- Rain hood over one side of a cleaning robot's electronics box, with a grip to lift the robot by.
- Datum: robot's centre, top of the deck; x outward, y along, z up.
- Centre covers end at x 60.75, with their roof at 184 and end faces at y ±146.
- A sealed inner cover: its flange and screw heads fill x 58 to 66.2, y ±141, z 5 to 167; its tub reaches x 123 within y ±126, z 13.5 to 158.5. The shell must lift off over it.
- Deck: M5 nuts at x 140, y ±41, reached only from above.
- A plate between z 172 and 176 has 10.6 holes at x 69, y ±41.
- The grip must take 690 N, also from a rope at its middle. The robot then hangs tilted, so the pull leans about 30 degrees outward.
- Room: x up to 160; z up to 240, where a hose arm sweeps over.
- Sun, heat and spray. 100 a year.

The lifting load shapes this part. The grab bar is 14 mm across, between two 10 mm ears with 100 mm clear. Plain ASA would see about 70 MPa with a rope at mid-span and break, so a 10.3 bore takes a bonded 10 mm aluminium core through bar and ears.

Fingers need about 30 mm between bar and roof, so the bar's axis lies at z 221. With the axis 14 mm lower, only 16 mm would be left. The ears end at z 229, still below the hose arm.

The upward load goes down to two M5 screws at x 140, about 300 N each. Wells of 12.4 mm lead to them from the roof, and metal sleeves in the 10 mm foot take the clamping. The pull also leans outward, some 220 mm above the deck, so the shell wants to tip. Two 10 mm pegs under the roof drop into the plate and hold that with about 500 N together.

Walls are 3 mm. Bottom and inner side are open, so the shell lifts straight off.

ASA stands the sun. The shell is printed solid, lying on its outer wall, so that the layers run from ears to screws and the upward load doesn't pull them apart.

The model, in FreeCAD:

```python
"""Side shell. A hood that stands on the deck, open below and toward the middle."""

import FreeCAD as App
import Part
from FreeCAD import Vector
from math import acos, atan2, cos, sin

Y = Vector(0, 1, 0)
Z = Vector(0, 0, 1)
BOTH = (1, -1)
HALF_L = 146
PLATE_SLEEVE = 8
GLUE_GAP = 0.3
BOX_W, BOX_H, SEAM_X, SEAM, BOX_EDGE = 150, 184, 61, 0.5, 6
SHELL_WALL = 3
EAR_Y, EAR_T, EAR_BLEND, EAR_R, GRIP_X, GRIP_Z, GRIP_D = 60, 10, 8, 8, 121, 37, 14  # leaves 30 for fingers between bar and roof
GRIP_CORE_D = 10
WELL_X, WELL_Y, WELL_D, WELL_RIB, WELL_SLIT, SHELL_FOOT = 140, 41, 12.4, 17, 6, 10
PEG_X = 69
PEG_D = 10
PEG_L = 6.5
WALL_TOP = 172
SWIVEL_T = 4


def block(xs, ys, zs):
    sizes = [abs(v[1] - v[0]) for v in (xs, ys, zs)]
    return Part.makeBox(*sizes, Vector(min(xs), min(ys), min(zs)))


def rounded_block(xs, half, zs, z, radius):
    """A block symmetric about y = 0, with its two long edges at height z rounded."""
    body = block(xs, (-half, half), zs)
    edges = [e for e in body.Edges
             if abs(e.CenterOfMass.z - z) < 0.01 and abs(abs(e.CenterOfMass.y) - half) < 0.01]
    return body.makeFillet(radius, edges)


def rod(at, along, d, length):
    return Part.makeCylinder(d / 2, length, Vector(*at), along)


def ear_outline(left, right):
    """A triangle on the roof, rounded about the grab bar."""
    centre = Vector(GRIP_X, -EAR_Y, BOX_H + GRIP_Z)
    feet = [Vector(left, -EAR_Y, BOX_H), Vector(right, -EAR_Y, BOX_H)]
    tangents = []
    for s, foot in zip(BOTH, feet):
        arm = foot - centre
        angle = atan2(arm.z, arm.x) - s * acos(EAR_R / arm.Length)
        tangents.append(centre + Vector(cos(angle), 0, sin(angle)) * EAR_R)
    sides = Part.makePolygon([tangents[0], *feet, tangents[1]])
    arc = Part.Arc(tangents[1], centre + Z * EAR_R, tangents[0]).toShape()
    return Part.Face(Part.Wire(sides.Edges + [arc]))


inner, wall, end, ceiling, rib = SEAM_X + SEAM / 2, BOX_W - SHELL_WALL, HALF_L - SHELL_WALL, BOX_H - SHELL_WALL, WALL_TOP + SWIVEL_T + 0.5

shell = rounded_block((inner, BOX_W), HALF_L, (0, BOX_H), BOX_H, BOX_EDGE)
shell = shell.makeChamfer(2, [e for e in shell.Edges if e.CenterOfMass.x > BOX_W - 0.01 and e.CenterOfMass.z > 1])
shell = shell.cut(rounded_block((inner, wall), end, (0, ceiling), ceiling, 3))

shell = shell.fuse(ear_outline(inner + 2, wall).extrude(Y * (2 * EAR_Y))).removeSplitter()
shell = shell.cut(rounded_block((0, BOX_W), EAR_Y - EAR_T, (BOX_H, BOX_H + 2 * GRIP_Z), BOX_H, EAR_BLEND))
shell = shell.fuse(rod((GRIP_X, 1 - EAR_Y, BOX_H + GRIP_Z), Y, GRIP_D, 2 * EAR_Y - 2)).removeSplitter()
shell = shell.cut(rod((GRIP_X, -EAR_Y, BOX_H + GRIP_Z), Y, GRIP_CORE_D + GLUE_GAP, 2 * EAR_Y))

for s in BOTH:  # lips, ribs, pegs and wells
    y = s * WELL_Y
    peg = Vector(PEG_X, y, rib - PEG_L)
    shell = shell.multiFuse([
        block((PEG_X, wall), (s * (end - 6), s * end), (0, SHELL_WALL)),
        block((inner, wall), (y - WELL_RIB / 2, y + WELL_RIB / 2), (rib, ceiling)),
        block((WELL_X - WELL_D / 2 - 1, wall), (y - WELL_RIB / 2, y + WELL_RIB / 2), (0, rib)),
        Part.makeCone(PEG_D / 2 - 1, PEG_D / 2, 1.5, peg),
        Part.makeCylinder(PEG_D / 2, PEG_L - 1.5, peg + Z * 1.5),
    ]).removeSplitter()
    shell = shell.cut(rod((WELL_X, y, SHELL_FOOT), Z, WELL_D, BOX_H))
    shell = shell.cut(block((WELL_X - WELL_D, WELL_X), (y - WELL_SLIT / 2, y + WELL_SLIT / 2), (SHELL_FOOT, rib)))
    shell = shell.cut(rod((WELL_X, y, 0), Z, PLATE_SLEEVE + GLUE_GAP, SHELL_FOOT))

result = shell.removeSplitter()
Part.show(result)
```
